Your part is the outer half of a toy robot's left arm, seen by everyone. The inner half carries the shoulder bearing and is already laid out.

Datum: the shoulder axis, and the upright seam plane where the halves meet. The inner half has a 7.2 mm bore on the shoulder axis. It also has a 2.9 mm hole 27 mm forward and 8 mm down, for a 2.6 x 8 tapping screw whose head seats 2 mm behind the seam.

The hand is a separate blue piece, held between the halves. Its axis runs forward, 8 mm below the shoulder. It has a flange 21.2 mm across and 1.3 mm thick, with its rear face 39.1 mm forward, and a 19.6 mm neck in front of that. The flange has a 3 mm wide notch on the seam's either side. The hand must not turn, and must stand a 90 N pull forward.

White, unpainted, 200,000 a year.

White ABS, injection moulded, gives the colour without paint and takes knocks. The half is a shell with 1.5 mm walls, drawn straight off the seam.

At the wrist, half a groove holds the hand's flange. The lip in front of it is about 1.6 mm thick and overlaps the flange by 0.7 mm. Each half takes 45 N of the pull over some 32 mm of lip, so the bearing pressure is 45 / (32 × 0.7) = 2 MPa. A 2.8 mm key enters the 3 mm notch and stops the hand from turning.

A 7 mm spigot, 3 mm long, enters the inner half's 7.2 mm bore and lines up the shoulder. It is cored, to keep its wall thin. The screw boss stands at the forearm, with a 2.05 mm pilot for the 6 mm of screw that reaches past the seam. Spigot and one screw together close the arm. Two shallow rings run round the cuff as decoration.

CAD program (build123d, mm):

```python
"""Left arm outer."""

import math
from functools import cache
from build123d import *

DRAFT = 1
PIN_DRAFT = 0.6
THIN = 1.5  # trim, arms, legs and gearbox
PLAY = 0.2  # on the diameter of a running fit
BOSS_D, PILOT_D, CLEAR_D, WELL_D, SEAT = 5.2, 2.05, 2.9, 5.3, 2  # for 2.6 tapping screws; SEAT lies under the head
SMALL_PILOT_D = 1.75
SHOULDER_R = 10
PAD_X = 34.2
ARM_X = 43
ELBOW_Y, ARM_DROP, ELBOW_R = -11, 8, 5.8
FOREARM = [(-14.5, 5.5), (-17, 7.8), (-22, 10.5), (-28, 12.1), (-34, 12.6), (-39, 12.3), (-42, 11.6)]
CUFF_RINGS = (-33, -36.5)
CUFF_Y = -42
HAND_R = 9.8
HAND_FLANGE_R = 10.6
HAND_FLANGE_Y = -39.1
HAND_FLANGE = 1.3
ARM_SCREW_Y = -27
JOURNAL_D, JOURNAL_X, JOURNAL_BORE, STUB_X = 11, 30.1, 7, 23.2
RATCHET_R = 5.1
RATCHET_L = 2
NOTCHES = 12
NOTCH = 0.3
LEVER_DIP = 23
ARM_DIP = 7
STEM_D = 4.8


def polar(radius, angle):
    return radius * math.cos(math.radians(angle)), radius * math.sin(math.radians(angle))


def taper(length, angle=DRAFT):
    return abs(length) * math.tan(math.radians(angle))


def rod(start, end, d, draft=0):
    """A round boss, peg or hole from start to end: d across at its end, and wider at its start by the draft."""
    way = Vector(end) - Vector(start)
    plane = Plane(origin=start, z_dir=way)
    if draft:
        return Solid.make_cone(d / 2 + taper(way.length, draft), d / 2, way.length, plane)
    return Solid.make_cylinder(d / 2, way.length, plane)


def rod_x(at, start, end, d, draft=0):
    """The same along x, at (y, z)."""
    return rod((start, *at), (end, *at), d, draft)


def rod_z(at, start, end, d, draft=0):
    """The same along z, at (x, y)."""
    return rod((*at, start), (*at, end), d, draft)


def pilot(mouth, end, d=PILOT_D):
    """A tapping screw's hole: d across at its mouth, and narrower inward by the core pin's draft."""
    return rod(mouth, end, d - 2 * taper(math.dist(mouth, end), PIN_DRAFT), PIN_DRAFT)


def rib(axis, start, end, across, up, draft=DRAFT):
    """A block along "x", "y" or "z" that narrows by its draft from start to end; across and up are its spans on the other two axes, in order."""
    wires = []
    for level, inset in ((start, 0), (end, taper(end - start, draft))):
        a, b, c, d = across[0] + inset, across[1] - inset, up[0] + inset, up[1] - inset
        corners = [(a, c), (b, c), (b, d), (a, d)]
        wires.append(Wire.make_polygon([{"x": (level, u, v), "y": (u, level, v), "z": (u, v, level)}[axis] for u, v in corners]))
    return Solid.make_loft(wires, ruled=True)


def about(middle, size):
    return middle - size / 2, middle + size / 2


def facing_front(y, z=0):
    return Plane(origin=(0, y, z), x_dir=(1, 0, 0), z_dir=(0, -1, 0))


@cache
def arm(inset=0):
    """The left arm about its shoulder axis, with the forearm level and the seam at x = 0."""
    inner = PAD_X + 0.3 - ARM_X
    with BuildPart() as shoulder:
        with BuildSketch():
            with BuildLine():
                Spline((0, SHOULDER_R - inset), (3.1 - 0.7 * inset, 8.4 - 0.7 * inset), (4.6 - inset, 5.2), tangents=[(1, -0.15), (0.15, -1)])
                TangentArc((6.3 - inset, 0), (4.6 - inset, 5.2), tangent=(0, 1))
                Polyline((6.3 - inset, 0), (inner + inset, 0), (inner + inset, SHOULDER_R - 0.2 - inset), (0, SHOULDER_R - inset))
            make_face()
        revolve(axis=Axis.X)
    reach = math.hypot(ELBOW_Y, ARM_DROP)
    with BuildPart() as upper:
        with BuildSketch():
            with BuildLine():
                Polyline((reach + ELBOW_R - inset, 0), (4, 0), (4, 3.9 - inset), (reach, ELBOW_R - inset))
                RadiusArc((reach, ELBOW_R - inset), (reach + ELBOW_R - inset, 0), ELBOW_R - inset)
            make_face()
        revolve(axis=Axis.X)
    with BuildPart() as fore:
        with BuildSketch():
            with BuildLine():
                side = Spline([(r - inset * (1.25 if y > -20 else 1), y) for y, r in FOREARM])
                Polyline(side @ 1, (0, CUFF_Y - 1.6), (0, ELBOW_Y), (5 - inset * 1.25, ELBOW_Y), side @ 0)
            make_face()
        revolve(axis=Axis.Y)
    toward_elbow = Plane(origin=(0, 0, 0), x_dir=(0, ELBOW_Y, -ARM_DROP), z_dir=(1, 0, 0)).location * Rot(40, 0, 0)
    return (Rot(150, 0, 0) * shoulder.part).fuse(toward_elbow * upper.part, Pos(0, 0, -ARM_DROP) * Rot(0, 50, 0) * fore.part)


def cuff():
    """The bore at the wrist with the groove for the hand's flange."""
    lip, back = HAND_FLANGE_Y - HAND_FLANGE, HAND_FLANGE_Y
    with BuildPart() as part:
        with BuildSketch():
            Polygon((0, CUFF_Y - 3), (HAND_R + 0.1, CUFF_Y - 3), (HAND_R + 0.1, lip - 0.15), (HAND_FLANGE_R + 0.1, lip - 0.03), (HAND_FLANGE_R + 0.1, back + 0.03),
                    (HAND_R - 0.6, back + 0.23), (HAND_R - 0.6, back + 3), (0, back + 3), align=None)
        revolve(axis=Axis.Y)
    return Pos(0, 0, -ARM_DROP) * Rot(0, 50, 0) * part.part


def arm_well():
    return rod_x((ARM_SCREW_Y, -ARM_DROP), -14, -SEAT, WELL_D, PIN_DRAFT)


def vees(count, depth, start, end):
    """Right-angled wedges that point at the axis z and reach so far into the ratchet's drum."""
    tip, back = RATCHET_R - depth, RATCHET_R + 0.4
    section = Face(Wire.make_polygon([(tip, -0.1, start), (back, tip - back - 0.1, start), (back, back - tip + 0.1, start), (tip, 0.1, start)]))
    return [Solid.extrude(section, (0, 0, end - start)).rotate(Axis.Z, 360 * k / count) for k in range(count)]


def journal():
    """What the arm carries into the body: journal, notched drum, and a stub for the lever's screw. z is the robot's x"""
    with BuildPart() as part:
        add([rod_z((0, 0), JOURNAL_X, JOURNAL_X - RATCHET_L, 2 * RATCHET_R - 0.25, 4), rod_z((0, 0), JOURNAL_X, STUB_X, STEM_D - 0.1, PIN_DRAFT)])
        add(vees(NOTCHES, NOTCH + 0.03, STUB_X, JOURNAL_X), mode=Mode.SUBTRACT)
        add(rod_z((0, 0), PAD_X + 0.3, JOURNAL_X, JOURNAL_D - 0.1, PIN_DRAFT))
        add(pilot((0, 0, STUB_X), (0, 0, STUB_X + 5.5), SMALL_PILOT_D), mode=Mode.SUBTRACT)
    return Plane(origin=(-ARM_X, 0, 0), x_dir=(0, *polar(1, LEVER_DIP - ARM_DIP)), z_dir=(1, 0, 0)).location * part.part


outer = True

way, screw, inner = (1 if outer else -1), (ARM_SCREW_Y, -ARM_DROP), PAD_X + 0.3 - ARM_X
with BuildPart() as room:
    add(arm(THIN))
    add(rib("x", 14 * way, -way, (CUFF_Y - 5, HAND_FLANGE_Y + 1.7), about(-ARM_DROP, 30)), mode=Mode.SUBTRACT)
    add(cuff())
    add([rod_x(screw, 14 * way, 0, BOSS_D if outer else WELL_D + 2.6, PIN_DRAFT), rod_x((0, 0), 9 * way, 0, JOURNAL_BORE + (0.2 if outer else 3), PIN_DRAFT)], mode=Mode.SUBTRACT)
    if not outer:
        add([Rot(turn, 0, 0) * rib("x", inner, -1.5, about(0, 2 * SHOULDER_R), about(0, 1.1), PIN_DRAFT) for turn in (80, 170)], mode=Mode.SUBTRACT)  # ribs
    add(rib("x", 12 * way, (HAND_FLANGE_R - 0.6) * way, (CUFF_Y + 0.5, HAND_FLANGE_Y + 1), about(-ARM_DROP, 2.8)), mode=Mode.SUBTRACT)  # key for the hand
with BuildPart() as part:
    add(arm())
    add(room.part, mode=Mode.SUBTRACT)
    for y in CUFF_RINGS:
        add(Solid.make_torus(12.85, 0.6, facing_front(y, -ARM_DROP)).rotate(Axis((0, 0, -ARM_DROP), (0, 1, 0)), 50), mode=Mode.SUBTRACT)
    split(bisect_by=Plane.YZ, keep=Keep.TOP if outer else Keep.BOTTOM)
    if outer:
        add(rod_x((0, 0), 0, -3, JOURNAL_BORE))
        add([pilot((0, *screw), (10.2, *screw)), pilot((-3, 0, 0), (4.4, 0, 0), JOURNAL_BORE - 2.4)], mode=Mode.SUBTRACT)
    else:
        add(journal())
        add([pilot((0, 0, 0), (JOURNAL_X - ARM_X, 0, 0), JOURNAL_BORE + PLAY), arm_well(), rod_x(screw, 1, -3, CLEAR_D)], mode=Mode.SUBTRACT)

result = part.part
```
